Rain cover round a six-rotor drone's load-bearing frame. Datum: centre of the belly's outside, z up.

- Six frame tubes, 40 mm across, run outward at z = 50, every 60 degrees from 30. A turning nut starts at radius 316.5.
- Brackets flank each tube, 43 mm over both, out to radius 205.
- Four 5.7 mm screw heads to reach per tube, radius 300, at 45 degrees to the vertical.
- Foam on the frame, 2 mm thick: round each tube from radius 292 to 315, and in pads between the belly and the frame's plate, close round sleeves and screws.
- Belly: 12 mm sleeves at (±66, ±56); 7.6 mm M4 heads at radius 103, 14 mm either side of each tube's axis.
- Ports: 1/4 inch aerials at (-46, ±98), M7 button at (46, 98), M12 gland at (46, -98).
- Antenna over the 330-degree tube, radius 222: 12 mm wide band glued round the stub, 6.6 mm cable spout, and a 2.8 mm peg 8 mm from the spout, anticlockwise from above.
- Two batteries, together 200 x 184 mm, pass the top. Lid: radius 150 at z = 100; hinge 40 mm wide, its pin at x = -154 and two M3 screws in the rim at (-140, ±15); screw at x = 139, in an oblong nut of 16 x 10.5 mm let into the rim.
- -20 to 45 °C, rain. 150 a year.

The cover carries almost nothing but has to wrap six tubes without leaking. I make it as one hollow rotational moulding in PA6, 1.5 mm thick, closed at first. The router then opens the top and cuts the six stubs to length.

Nylon grows with heat and moisture, so the cover must never grip the frame. The stubs end at radius 312, 4.5 mm short of the nut. Their necks are 46 mm outside and 43 mm inside, 1.5 mm clear of the tube all round. Further in, the stubs are 62 mm across out to about radius 227, because the brackets need the room as far as 205 and the antenna's band needs a straight seat at 222. Holes are generous for the same reason: 15 mm round the sleeves, 11 mm round the belly screws and 10 mm at the tube screws. The frame's foam closes these gaps against rain and still lets the cover move.

The top opening has a radius of 137 mm, which clears the batteries' corners. Its rim is recessed 2.5 mm below the seam for a gasket, and notches in the lip let rain out. A 3 mm hole drains the belly.

The part in FreeCAD (millimetres):

```python
"""Body."""

import math

import FreeCAD as App
import Part
from FreeCAD import Vector

ARM_ANGLES = [30, 90, 150, 210, 270, 330]
ANTENNA_ARM = 5
GLUE = 0.1  # bond line
M3_CLEAR = 3.4
BODY_R = 170
BODY_WALL = 1.5
STUB_H = 50
SEAM_R, SEAM_H = 150, 99
RIM_R, RIM_H = 149, 96.5  # recessed rim
RIM_DRAINS = [(75, 37), (53, 5)]  # notches in the seam's lip on both sides: angle from +x, width
MOUTH_R, MOUTH_FLAT, MOUTH_CORNER = 137, 126, 30
STUB_D, STUB_END_D = 62, 46
STUB_ROOT, STUB_TAPER, STUB_NECK, STUB_END = 130, 234, 290, 312  # trimmed 4.5 short of the ring nut, since nylon grows
STUB_SCRAP, STUB_SCRAP_EDGE = 10, 6  # the moulding's closed ends, which are trimmed off
STUB_CURVE, STUB_BLEND = 100, 20
LID_SCREW_X = 139
LID_NUT_BOSS = (16, 10.5)
HINGE_LEAF = 20
HINGE_RIM_HOLES = [(-140, y) for y in (-15, 15)]
HINGE_NOTCH = 42
GEAR_SLEEVE_HOLE = 15
FOOT_NUT_R, FOOT_NUT_Y, FOOT_HEAD_HOLE = 103, 14, 11
X_AXIS, Z_AXIS = Vector(1, 0, 0), Vector(0, 0, 1)
FOOT_BOLTS = [tuple(App.Rotation(Z_AXIS, a).multVec(Vector(FOOT_NUT_R, y, 0)))[:2] for a in ARM_ANGLES for y in (-FOOT_NUT_Y, FOOT_NUT_Y)]
GEAR_X, GEAR_Y = 66, 56
GEAR_HOLES = [(x, y) for x in (-GEAR_X, GEAR_X) for y in (-GEAR_Y, GEAR_Y)]
PORT_X, PORT_Y = 46, 98  # two aerials, the arming button and the payload leads
AERIALS = [(-PORT_X, -PORT_Y), (-PORT_X, PORT_Y)]
SMA_HOLE, BUTTON_HOLE, GLAND_HOLE, DRAIN_D = 6.5, 7.2, 12.2, 3
JOINT_R = 333
STUB_SCREW_X = -33
STUB_SCREW_HOLE = 10
COLLAR_SCREW_ANGLES = [45, 135, 225, 315]
MAST_R = 222
MAST_HOLE = 7
MAST_PEG_Y, MAST_PEG_D, PEG_PLAY = 8, 2.8, 0.2  # the antenna's peg passes through the stub's wall and keeps the antenna from turning


def radial(x, r, angle):
    """A place on a cylinder round the x axis, facing outward; angle 0 is up."""
    return App.Placement(Vector(0, 0, 0), App.Rotation(X_AXIS, angle)) * App.Placement(Vector(x, 0, r), App.Rotation())


def arc(start, end, centre):
    """The short arc from start to end round a centre."""
    middle = ((start - centre) + (end - centre)).normalize()
    return Part.Arc(start, centre + middle * (start - centre).Length, end).toShape()


def hull_section(wall=0):
    """Half of the round hull in section, wall inside its skin."""
    rise, run = SEAM_H - STUB_H, BODY_R - SEAM_R
    side_r = (rise ** 2 + run ** 2) / (2 * run)  # upright at the widest point, and through the seam
    side = Vector(BODY_R - side_r, 0, STUB_H)
    bottom = Vector(BODY_R - STUB_H, 0, wall)
    waist = Vector(BODY_R - wall, 0, STUB_H)
    edges = [arc(bottom, waist, Vector(BODY_R - STUB_H, 0, STUB_H))]
    if wall:  # the melt rounds the hollow under the seam's lip
        corner = Vector(RIM_R, 0, RIM_H)
        melt = wall / 2
        from_side, from_corner = side_r - wall - melt, wall + melt
        distance = (corner - side).Length
        out = (corner - side).normalize()
        along = (from_side ** 2 - from_corner ** 2 - distance ** 2) / (2 * distance)
        across = math.sqrt(from_corner ** 2 - along ** 2)
        centre = corner + out * along + Vector(out.z, 0, -out.x) * across
        outer = side + (centre - side) * ((side_r - wall) / from_side)
        inner = corner + (centre - corner) * (wall / from_corner)
        top = Vector(RIM_R, 0, RIM_H - wall)
        edges += [arc(waist, outer, side), arc(outer, inner, centre), arc(inner, top, corner)]
        rest = [top]
    else:
        seam = Vector(SEAM_R, 0, SEAM_H)
        edges.append(arc(waist, seam, side))
        rest = [seam, Vector(RIM_R, 0, SEAM_H), Vector(RIM_R, 0, RIM_H)]
    rest += [Vector(0, 0, RIM_H - wall), Vector(0, 0, wall), bottom]
    edges += Part.makePolygon(rest).Edges
    return Part.Face(Part.Wire(edges))


def stub_section(wall=0):
    """Half of a stub in section, wall inside its skin."""
    root, neck, end = STUB_D / 2 - wall, STUB_END_D / 2 - wall, STUB_END + STUB_SCRAP - wall
    points = [Vector(x, 0, STUB_H + r) for x, r in ((STUB_ROOT, root), (STUB_TAPER, root), (STUB_NECK, neck), (end, neck), (end, 0))]
    radii = [STUB_CURVE, STUB_CURVE, STUB_SCRAP_EDGE - wall]
    edges, last = [], points[0]
    for before, corner, after, radius in zip(points, points[1:], points[2:], radii):
        back, on = (before - corner).normalize(), (after - corner).normalize()
        half = back.getAngle(on) / 2
        setback = radius / math.tan(half)
        start, stop = corner + back * setback, corner + on * setback
        centre = corner + (back + on).normalize() * (radius / math.sin(half))
        edges += [Part.makeLine(last, start), arc(start, stop, centre)]
        last = stop
    edges += Part.makePolygon([last, points[-1], Vector(STUB_ROOT, 0, STUB_H), points[0]]).Edges
    return Part.Face(Part.Wire(edges))


def hull(wall=0):
    """The closed moulding with its six stubs, wall inside its skin."""
    stub = stub_section(wall).revolve(Vector(0, 0, STUB_H), X_AXIS, 360)
    shape = hull_section(wall).revolve(Vector(0, 0, 0), Z_AXIS, 360)
    shape = shape.fuse([stub.rotated(Vector(0, 0, 0), Z_AXIS, angle) for angle in ARM_ANGLES]).removeSplitter()
    # the stubs meet the round hull in the only free curves
    return shape.makeFillet(STUB_BLEND + wall, [e for e in shape.Edges if isinstance(e.Curve, Part.BSplineCurve)])


def mouth(z, height):
    """The battery opening: a circle with flats for the hinge and the lid's screw."""
    opening = Part.makeCylinder(MOUTH_R, height, Vector(0, 0, z))
    opening = opening.common(Part.makeBox(2 * MOUTH_FLAT, 4 * MOUTH_R, height, Vector(-MOUTH_FLAT, -2 * MOUTH_R, z)))
    return opening.makeFillet(MOUTH_CORNER, [e for e in opening.Edges if e.BoundBox.ZLength > height / 2])


BELLY_HOLES = [*((p, GEAR_SLEEVE_HOLE) for p in GEAR_HOLES), *((p, FOOT_HEAD_HOLE) for p in FOOT_BOLTS), *((p, SMA_HOLE) for p in AERIALS),
               ((PORT_X, PORT_Y), BUTTON_HOLE), ((PORT_X, -PORT_Y), GLAND_HOLE), ((0, 0), DRAIN_D)]  # the drain also lets the outer air's pressure in, for the drone's barometer inside
STUBS = [App.Placement(Vector(0, 0, STUB_H), App.Rotation(Z_AXIS, angle)) for angle in ARM_ANGLES]
MAST_PEG_HOLE = MAST_PEG_D + 2 * PEG_PLAY
STUB_HOLES = [*((stub * radial(JOINT_R + STUB_SCREW_X, STUB_END_D / 2, a), STUB_SCREW_HOLE) for stub in STUBS for a in COLLAR_SCREW_ANGLES),
              *((STUBS[ANTENNA_ARM] * App.Placement(Vector(MAST_R, y, STUB_D / 2), App.Rotation()), d)
                for y, d in ((0, MAST_HOLE), (MAST_PEG_Y, MAST_PEG_HOLE)))]


def lid_nut_hole(z, height):
    length, width = (size + 2 * GLUE for size in LID_NUT_BOSS)
    x, r, y = LID_SCREW_X, width / 2, (length - width) / 2
    a, b, c, d = Vector(x + r, y, z), Vector(x - r, y, z), Vector(x - r, -y, z), Vector(x + r, -y, z)
    outline = Part.Wire([
        Part.Arc(a, Vector(x, y + r, z), b).toShape(),
        Part.makeLine(b, c),
        Part.Arc(c, Vector(x, -y - r, z), d).toShape(),
        Part.makeLine(d, a),
    ])
    return Part.Face(outline).extrude(Vector(0, 0, height))


def lip_notches():
    """Where the seam's lip is cut down to the rim: for the hinge, and to drain the gutter outside the gasket."""
    notches = []
    for angle, width in [(180, HINGE_NOTCH), *((side * a, w) for a, w in RIM_DRAINS for side in (1, -1))]:
        notch = Part.makeBox(HINGE_LEAF / 2, width, SEAM_H - RIM_H + 1, Vector(SEAM_R - HINGE_LEAF / 4, -width / 2, RIM_H))
        notches.append(notch.rotated(Vector(0, 0, 0), Z_AXIS, angle))
    return notches


notches = lip_notches()
skin = hull()
room = hull(BODY_WALL).cut([notch.translated(Vector(0, 0, -BODY_WALL)) for notch in notches]).removeSplitter()

depth = 4 * BODY_WALL
rim_z = RIM_H - depth / 2
cuts = [mouth(rim_z, depth), lid_nut_hole(rim_z, depth)]
cuts += [Part.makeCylinder(M3_CLEAR / 2, depth, Vector(x, y, rim_z)) for x, y in HINGE_RIM_HOLES]
cuts += notches
cuts += [Part.makeCylinder(d / 2, depth, Vector(x, y, -depth / 2)) for (x, y), d in BELLY_HOLES]
scrap = Part.makeCylinder(STUB_D / 2, 2 * STUB_SCRAP, Vector(STUB_END, 0, 0), X_AXIS)
cuts += [scrap.transformed(stub.toMatrix()) for stub in STUBS]
for place, d in STUB_HOLES:
    hole = Part.makeCylinder(d / 2, 5 * BODY_WALL, Vector(0, 0, -5 * BODY_WALL / 2))
    cuts.append(hole.transformed(place.toMatrix()))

result = skin.cut(room).cut(cuts).removeSplitter()
Part.show(result)
```
